This part joins a laser welding head's bracket to a robot's tool flange, so that the head can come off and go back to the same place.

- Datum: the face of the tool flange, to ISO 9409-1-50-4-M6. It has a 31.5 mm pilot bore 6 deep, four M6 threads on a 50 mm circle, and a 6 mm dowel hole on the same circle midway between two threads.
- The bracket's face lies 22 mm from the datum, parallel to it. It has two 6 mm pin holes 44 mm apart, on a line through the centre and square to the flange's dowel.
- The same four M6 screws pass through bracket and adapter.
- Load: 10 kg held 187 mm off the axis; peak drive torque 44 N m.
- Flange diameter 78 mm.
- Workshop with weld spatter. 200 per year.

Every gram here counts against a 10 kg payload, so the piece is 6061-T6, turned from bar and anodised. It is a 78 mm disc, 22 mm thick, with a 20 mm bore through the middle.

A spigot of 31.46 mm, 5 long, centres it in the flange and stays 1 mm off the bore's floor. A 6 mm dowel hole, reamed 0.02 under size for a press fit, sets the angle. On the other face two equally tight holes, 44 mm apart, hold the bracket's pins. The bracket thus has its own location and does not depend on screw clearance.

Four plain 6.6 mm holes let the M6 screws clamp bracket, adapter and flange together. At about 9 kN each and a friction of 0.15 they hold 4 x 9,000 x 0.15 x 0.025 = 135 N m, three times the peak torque, so the pins only locate. The rim also has one 12 mm flute.

The part in CadQuery (millimetres):

```python
"""Adapter."""

import math
import cadquery as cq

CLEAR = {3: 3.4, 4: 4.5, 5: 5.5, 6: 6.6, 8: 9, 10: 11, 12: 13.5, 16: 18}
LEAD = 0.8  # lead-in chamfer of seats
PLAY = 0.04
TIGHT = 0.02  # of dowels
DOWEL = (6, 16)


def polar(r, degrees):
    return r * math.cos(math.radians(degrees)), r * math.sin(math.radians(degrees))


def ream_drill(d):
    return round(d - (0.2 if d <= 13 else 0.5), 1)


DOWEL_D, DOWEL_L = DOWEL
TOOL_D = 78
TOOL_PCD = 50
TOOL_PILOT = 31.5
ADAPTER_T = 22
PILOT_H = 5
BORE_D = 20

outer_r = TOOL_D / 2
pilot_r = (TOOL_PILOT - PLAY) / 2
bore_r = BORE_D / 2
ream_d = DOWEL_D - TIGHT
pin_depth = DOWEL_L / 2 + 1
pins = [(0, v) for v in (-22, 22)]  # they locate the bracket

top = cq.Workplane("XY", origin=(0, 0, ADAPTER_T))
underside = cq.Workplane(cq.Plane(origin=(0, 0, 0), xDir=(1, 0, 0), normal=(0, 0, -1)))

# The half section (r, z), with its outside corners chamfered
body = (
    cq.Workplane("XZ")
    .polyline([
        (bore_r + LEAD, -PILOT_H),
        (pilot_r - LEAD, -PILOT_H),
        (pilot_r, -PILOT_H + LEAD),
        (pilot_r, 0),
        (outer_r - LEAD, 0),
        (outer_r, LEAD),
        (outer_r, ADAPTER_T - LEAD),
        (outer_r - LEAD, ADAPTER_T),
        (bore_r + LEAD, ADAPTER_T),
        (bore_r, ADAPTER_T - LEAD),
        (bore_r, -PILOT_H + LEAD),
    ])
    .close()
    .revolve(360, (0, 0, 0), (0, 1, 0))
)

# Screw holes, bracket pins and flute
body = (
    body.copyWorkplane(top)
    .pushPoints([polar(TOOL_PCD / 2, 45 + 90 * k) for k in range(4)])
    .hole(CLEAR[6], ADAPTER_T)
    .pushPoints(pins)
    .hole(ream_d, pin_depth)
    .pushPoints(pins)
    .hole(ream_drill(ream_d), pin_depth + 0.5)
    .pushPoints([polar(TOOL_D / 2, 245)])
    .hole(12, ADAPTER_T)
)

# Tool dowel
result = (
    body.copyWorkplane(underside)
    .pushPoints([(TOOL_PCD / 2, 0)])
    .hole(ream_d, 10)
    .pushPoints([(TOOL_PCD / 2, 0)])
    .hole(ream_drill(ream_d), 10 + 0.5)
)
```
